Field staff pull a 1.2 kg power supply out of its bay by this part, which also carries the cord's clip. It must bear 150 N outward, and 50 N up or down at its front edge.

Datum, mm: x right of centre, y behind the face (negative is ahead), z above the underside.
- Bay 83.5 wide; nothing beyond y −45.
- Faceplate: bottom edge at z 1.5. Its foot lies over this part at z 2.5 from y 5 to 16.
- Base floor: top at z 1, from y 7. Countersunk M3 holes from below at (±33, 11.5), for screws that run on into the foot, and at (±33, 21.5), for screws that end in this part.
- Earth stud with nut and lug: keep x −12 to 16 clear behind y 13.
- Clip: on top, y −32.6 to −20, with arms beside the finger opening back to y −10.5, and four 3.5 pegs at (−11.6, −27.6), (−3, −27.6), (−29.3, −24.2), (14.7, −24.2). Behind it x −31.3 to 16.7 is free for fingers.

We build 100,000 a year.

The 50 N at the front edge sets the sheet. Beside the finger opening only 25.5 mm of floor is left, so 50 × 29.6 / (25.5 × 1.5² / 6) = 155 MPa in 1.5 mm sheet, if both sides bend alike. But the left side is only 5.45 mm wide and needs its lip. With the lip its section modulus is 6.3 mm³, so the whole 50 N on that side gives 50 × 29.6 / 6.3 = 235 MPa. S355 steel carries that with a margin of 1.5. It is stamped in a progressive die, tumbled, zinc plated and painted; the tail stays bare to earth it.

The floor steps up 1 mm behind the face, so that a 75 mm wide tail lies on the base. The front holes in the tail are plain, 3.4 mm, and let the screws through to the foot. The rear ones are tapped collars. A 40 mm notch clears the earth stud.

The sides and the front turn up to 4.5 mm. The front edge is an open lip, because this steel cracks in a tight hem. Reliefs separate the bends at the corners. The finger opening is 48 × 13.6 mm, with a slot along its rear edge that widens it to 57 mm, and the peg holes are countersunk below so that nothing drags on the bay.

CAD program (FreeCAD, mm):

```python
"""Tray. The handle. Its tail passes under the face and is screwed to the base's floor."""

import FreeCAD as App
import Part
from FreeCAD import Vector
from math import cos, radians, sin, tan

WIDTH = 82.5
T = 1
SCREW_D, COLLAR_H = 3, 1.1  # M3 into tapped collars: five turns, as many as the sheet gives
TRAY_T, TRAY_R, TRAY_GAP = 1.5, 1.2, 0.2  # thicker and stronger than the face, so with a seam under it
TAIL_W = 75
TAIL_END = 25.5
TAIL_JOGGLE = 3.5
TAIL_ANGLE = 20
TAIL_SCREW_X, TAIL_SCREW_YS, TAIL_NOTCH = 33, (11.5, 21.5), (40, 12)
TRAY_L, TRAY_LIP, RIM_W, RIM_Y, RELIEF = 37.3, 4.5, 72, -38.2, 1.6
GRIP_W, GRIP_FRONT, GRIP_BACK, GRIP_SLOT = 48, -20, -6.4, 3  # finger opening in the tray
CLIP_X = -7.3
CLIP_FRONT = -32.6
CHEEK_FOOT = 5
PEG_HOLE = 3.7
PEG_HEAD = 5.4
PEGS = [(CLIP_X + side * x, y) for side in (-1, 1) for x, y in ((4.3, CLIP_FRONT + CHEEK_FOOT), (22, GRIP_FRONT - 4.2))]  # where the cord clip's pegs pass through


def block(width, ys, zs):
    """Box centred on the YZ plane."""
    return Part.makeBox(width, ys[1] - ys[0], zs[1] - zs[0], Vector(-width / 2, ys[0], zs[0]))


def fillet(shape, radius, chosen):
    """Round the edges whose centre is chosen."""
    return shape.makeFillet(radius, [e for e in shape.Edges if chosen(e.CenterOfMass)])


# floor and side walls
ys = (-TRAY_L, -TRAY_GAP)
inside = fillet(
    block(WIDTH - 2 * TRAY_T, ys, (TRAY_T, 2 * TRAY_LIP)),
    TRAY_R,
    lambda c: c.z < TRAY_T + 0.1 and abs(c.x) > 1,
)
tray = fillet(
    block(WIDTH, ys, (0, TRAY_LIP)),
    TRAY_R + TRAY_T,
    lambda c: c.z < 0.1 and abs(c.x) > 1,
).cut(inside)
tray = fillet(tray, 1.7, lambda c: c.z > TRAY_LIP - 0.1 and c.y < -TRAY_L + 0.1)
tray = tray.cut(block(RIM_W + 2 * RELIEF, (RIM_Y, RIM_Y + TRAY_T + TRAY_R + 0.6), (0, TRAY_T)))

# front rim: a lip, as this steel cracks in a tight hem
inside = fillet(
    block(RIM_W, (RIM_Y + TRAY_T, CLIP_FRONT + 1), (TRAY_T, 2 * TRAY_LIP)),
    TRAY_R,
    lambda c: c.y < RIM_Y + TRAY_T + 0.1 and c.z < TRAY_T + 0.1,
)
rim = fillet(
    block(RIM_W, (RIM_Y, CLIP_FRONT), (0, TRAY_LIP)),
    TRAY_R + TRAY_T,
    lambda c: c.y < RIM_Y + 0.1 and c.z < 0.1,
).cut(inside)

# tail
angle = radians(TAIL_ANGLE)
outer_r = TRAY_R + TRAY_T
setback = (TRAY_R + TRAY_T / 2) * tan(angle / 2)
bend_start = TAIL_JOGGLE - setback
bend_end = TAIL_JOGGLE + T / tan(angle) + setback


def point(y, z):
    """Point of the tail's profile."""
    return Vector(-TAIL_W / 2, y, z)


def first_bend(r, a):
    """Point on the bend that leaves the floor."""
    return point(bend_start + r * sin(a), outer_r - r * cos(a))


def second_bend(r, a):
    """Point on the bend that levels the tail."""
    return point(bend_end - r * sin(a), T - TRAY_R + r * cos(a))


profile = [
    Part.LineSegment(point(-1, 0), first_bend(outer_r, 0)),
    Part.Arc(first_bend(outer_r, 0), first_bend(outer_r, angle / 2), first_bend(outer_r, angle)),
    Part.LineSegment(first_bend(outer_r, angle), second_bend(TRAY_R, angle)),
    Part.Arc(second_bend(TRAY_R, angle), second_bend(TRAY_R, angle / 2), second_bend(TRAY_R, 0)),
    Part.LineSegment(second_bend(TRAY_R, 0), point(TAIL_END, T)),
    Part.LineSegment(point(TAIL_END, T), point(TAIL_END, T + TRAY_T)),
    Part.LineSegment(point(TAIL_END, T + TRAY_T), second_bend(outer_r, 0)),
    Part.Arc(second_bend(outer_r, 0), second_bend(outer_r, angle / 2), second_bend(outer_r, angle)),
    Part.LineSegment(second_bend(outer_r, angle), first_bend(TRAY_R, angle)),
    Part.Arc(first_bend(TRAY_R, angle), first_bend(TRAY_R, angle / 2), first_bend(TRAY_R, 0)),
    Part.LineSegment(first_bend(TRAY_R, 0), point(-1, TRAY_T)),
    Part.LineSegment(point(-1, TRAY_T), point(-1, 0)),
]
tail = Part.Face(Part.Wire([g.toShape() for g in profile])).extrude(Vector(TAIL_W, 0, 0))

tray = fillet(
    tray.fuse(rim).fuse(tail).removeSplitter(),
    1,
    lambda c: abs(c.x) < TAIL_W / 2 + 0.1 and abs(c.y + TRAY_GAP) < 0.1,
)

depth = T + TRAY_T
grip = fillet(  # finger opening
    block(GRIP_W, (GRIP_FRONT, GRIP_BACK), (0, depth)),
    1,
    lambda c: abs(c.z - depth / 2) < 0.1,
).translated(Vector(CLIP_X, 0, 0))

x = (GRIP_W + 2 * GRIP_SLOT) / 2
r = GRIP_SLOT / 2
slot = [
    Part.LineSegment(Vector(-x, -r, 0), Vector(x, -r, 0)),
    Part.Arc(Vector(x, -r, 0), Vector(x + r, 0, 0), Vector(x, r, 0)),
    Part.LineSegment(Vector(x, r, 0), Vector(-x, r, 0)),
    Part.Arc(Vector(-x, r, 0), Vector(-x - r, 0, 0), Vector(-x, -r, 0)),
]
grip_slot = (
    Part.Face(Part.Wire([g.toShape() for g in slot]))
    .extrude(Vector(0, 0, depth))
    .translated(Vector(CLIP_X, GRIP_BACK - GRIP_SLOT / 2, 0))
)
notch = fillet(  # clears the earth stud
    block(TAIL_NOTCH[0], (TAIL_NOTCH[1], TAIL_NOTCH[1] + TAIL_END), (0, depth)),
    3,
    lambda c: abs(c.z - depth / 2) < 0.1,
)
tray = tray.cut(grip).cut(grip_slot).cut(notch)
for side in (-1, 1):
    tray = tray.cut(Part.makeCylinder(1.7, depth, Vector(side * TAIL_SCREW_X, TAIL_SCREW_YS[0], 0)))

# peg holes, countersunk from below
for x, y in PEGS:
    tray = tray.cut(Part.makeCylinder(PEG_HOLE / 2, depth, Vector(x, y, 0)))
    tray = tray.cut(Part.makeCone(PEG_HEAD / 2, PEG_HOLE / 2, (PEG_HEAD - PEG_HOLE) / 2, Vector(x, y, 0)))

# extruded, tapped collars on top of the tail, for the rear screws
for side in (-1, 1):
    foot = Vector(side * TAIL_SCREW_X, TAIL_SCREW_YS[1], T)
    tray = tray.fuse(Part.makeCylinder((SCREW_D + TRAY_T) / 2, TRAY_T + COLLAR_H, foot))
    tray = tray.cut(Part.makeCylinder(SCREW_D / 2, TRAY_T + COLLAR_H, foot))

result = tray.removeSplitter()
Part.show(result)
```
